Near each wing tip of a drone, a rib must hold the skins to shape and anchor the outermost aileron hinge.

Given, in mm, with x forward from the root's leading edge and z up from the chord line:
- Station y 1775, NACA 4414, chord 305, nose at x -133, skins 0.7 thick. Glass tape lines the leading edge for about 12.
- Main spar at x -255: a 3 web between caps 12 wide, 4 deep above and 2 below. Only the web is already standing when the rib is fitted from above, with a slot for the rib, 3.4 wide, from its top down to z 12. The caps are bonded on afterwards.
- Rear spar's front face at x -349.
- The hinge's flat tang comes through the rear spar and lies against the rib's inboard face as far as x -316, from z 4.7 to 10.7. The hinge's eye is at x -358, z 17, and pulls with up to 30 N.
- Foam stiffeners on the skins stop at this rib.
- 60 a year; weight this far out counts.

So far out the loads are light, and 3 mm plywood cut by laser is enough.

The hinge decides the rear part. Its tang lies on the wood from x -349 to -316, so I keep that stretch solid and start the rear window only at x -315. The bond is then 33 x 6 mm, and 30 N over 198 mm² is 0.15 MPa. The eye lies 28 mm from the middle of the bond, so a pull across that lever also twists it: 840 N mm over a polar moment of 198 x (33² + 6²) / 12 = 18,600 mm⁴ adds 0.76 MPa at the corners, 16.8 mm out. That makes about 0.9 MPa at worst. Birch plywood shears between its plies at 2 MPa or more, so the bond holds.

Everything else follows the fit. A notch open at the bottom lets the rib drop over the spar's web, with shallow notches for the caps. The front end stops 12 mm short of the leading edge, clear of the tape. The edges run full height along the skins, since the foam ends here and needs no recess.

Two windows, 70 x 16 and 46 x 14 mm, take out weight where nothing is attached.

The model, in CadQuery:

```python
"""Tip rib, drawn lying flat: x is the wing's x, y is its height above the chord line, and z = 0 is the middle of the plywood."""

import math
import cadquery as cq

BOND = 0.12
TAPE_ROOM = 12
WING_WALL = 0.7
THIN_PLY = 3
ROOT_Y = 213
ROOT_CHORD = 438
TIP_CHORD = 302
TIP_Y = 1806
WING_FOIL = (0.14, 0.04)
CAMBER_AT = 0.4
EDGE = 0.9
SPAR_AT = 0.4
CAP = (12, 2)
REAR_SPAR_X = -350.7
WING_RIBS = (1075, 1360, 1775)
UPPER_CAPS = 2


def spread(a, b, count):
    return [a + (b - a) * k / (count - 1) for k in range(count)]


def crossing(poles, x):
    """The first point at x of the fair curve that touches the middle of each side of a polygon."""
    ends = [poles[0], *((a + b) * 0.5 for a, b in zip(poles[1:-2], poles[2:-1])), poles[-1]]
    for a, p, b in zip(ends, poles[1:], ends[1:]):
        u, v, w = (q.x - x for q in (a, p, b))
        if u * w <= 0:
            t, step = 0.5, 0.25
            for _ in range(20):
                t += math.copysign(step, u * (u * (1 - t) ** 2 + 2 * v * t * (1 - t) + w * t * t))
                step /= 2
            return a * (1 - t) ** 2 + p * (2 * t * (1 - t)) + b * (t * t)


def moved_in(poles, axis, depth):
    """The polygon with each side moved inward by depth."""
    normals = [axis.cross(b - a).normalized() for a, b in zip(poles, poles[1:])]
    return [p + (m + n) * (depth / (1 + m.dot(n))) for p, m, n in zip(poles, [normals[0], *normals], [*normals, normals[-1]])]


def foil(aft, chord, side):
    """Height of a NACA four-digit section above (side 1) or below (side -1) its chord."""
    s, (thickness, camber) = aft / chord, WING_FOIL
    half = 5 * thickness * (0.2969 * s ** 0.5 - 0.126 * s - 0.3516 * s ** 2 + 0.2843 * s ** 3 - 0.1036 * s ** 4)
    mean = camber * (1 - ((s - CAMBER_AT) / (CAMBER_AT if s < CAMBER_AT else 1 - CAMBER_AT)) ** 2)
    return chord * (half + side * mean) + EDGE * s


def chord_at(y):
    return ROOT_CHORD + (TIP_CHORD - ROOT_CHORD) * (y - ROOT_Y) / (TIP_Y - ROOT_Y)


def wing_lines(y, side, inset=0):
    """One face of the aerofoil, from just past the parting at its nose to just past its trailing edge."""
    chord = chord_at(y)
    nose = chord - ROOT_CHORD
    afts = [chord * (1 - math.cos(k * math.pi / 18)) / 2 for k in range(1, 17)] + [0.995 * chord, chord + 6]
    lip = 0.5 * foil(afts[0], chord, 0)
    poles = [cq.Vector(nose - a, side * h, 0) for a, h in ((-0.1, -lip - 2), (0, -lip), (0, lip), *((a, foil(a, chord, side)) for a in afts))]
    return moved_in(poles, cq.Vector(0, 0, side), inset)


def height(x, y, side, inset=0):
    return crossing(wing_lines(y, side, inset), x).y


def spar_x(y):
    return chord_at(y) * (1 - SPAR_AT) - ROOT_CHORD


def cap_z(y, side, layers=0):
    """The face of a spar cap that lies against the skin, or of what lies under so many strips."""
    return side * (min(side * height(spar_x(y) + dx, y, side, WING_WALL + BOND) for dx in (-CAP[0] / 2, CAP[0] / 2)) - layers * (CAP[1] + 0.06))


SPAR_WAY = cq.Vector(spar_x(TIP_Y) - spar_x(ROOT_Y), TIP_Y - ROOT_Y, 0).normalized()
CAPS = {1: UPPER_CAPS, -1: 1}


def window(spot, long, wide, radius=0):
    """A cutter for a window or a notch."""
    body = cq.Workplane("XY").box(long, wide, 2 * THIN_PLY)
    if radius:
        body = body.edges("|Z").fillet(radius)
    return body.translate((*spot, 0))


y = WING_RIBS[2]
thick = THIN_PLY

x, nose = spar_x(y), chord_at(y) - ROOT_CHORD
skew = thick * abs(SPAR_WAY.x) + 0.25
middle = lambda at: sum(height(at, y, side) for side in (1, -1)) / 2
ends = (REAR_SPAR_X + THIN_PLY / 2 + 0.1, nose - TAPE_ROOM)

# an aerofoil section, cut off square at rear and front
upper, lower = ([(at, height(at, y + thick / 2, side, WING_WALL + BOND)) for at in spread(*ends, 61)] for side in (1, -1))
rib = (
    cq.Workplane("XY")
    .workplane(offset=-thick / 2)
    .moveTo(*upper[0])
    .spline(upper[1:], includeCurrent=True)
    .lineTo(*lower[-1])
    .spline(lower[-2::-1], includeCurrent=True)
    .close()
    .extrude(thick)
)

# notches for the main spar and its caps
rib = rib.cut(window((x, middle(x) - 30), THIN_PLY + skew, 60.1))
for side, layers in CAPS.items():
    rib = rib.cut(window((x, cap_z(y + thick / 2, side, layers) + side * 4.95), CAP[0] + skew, 10))

# windows ahead of the main spar and behind it
rib = rib.cut(window(((nose + x) / 2 - 6, middle((nose + x) / 2) - 3), nose - x - 52, 16, 7))
rib = rib.cut(window((-292, 7.5), 46, 14, 6))

result = rib
```
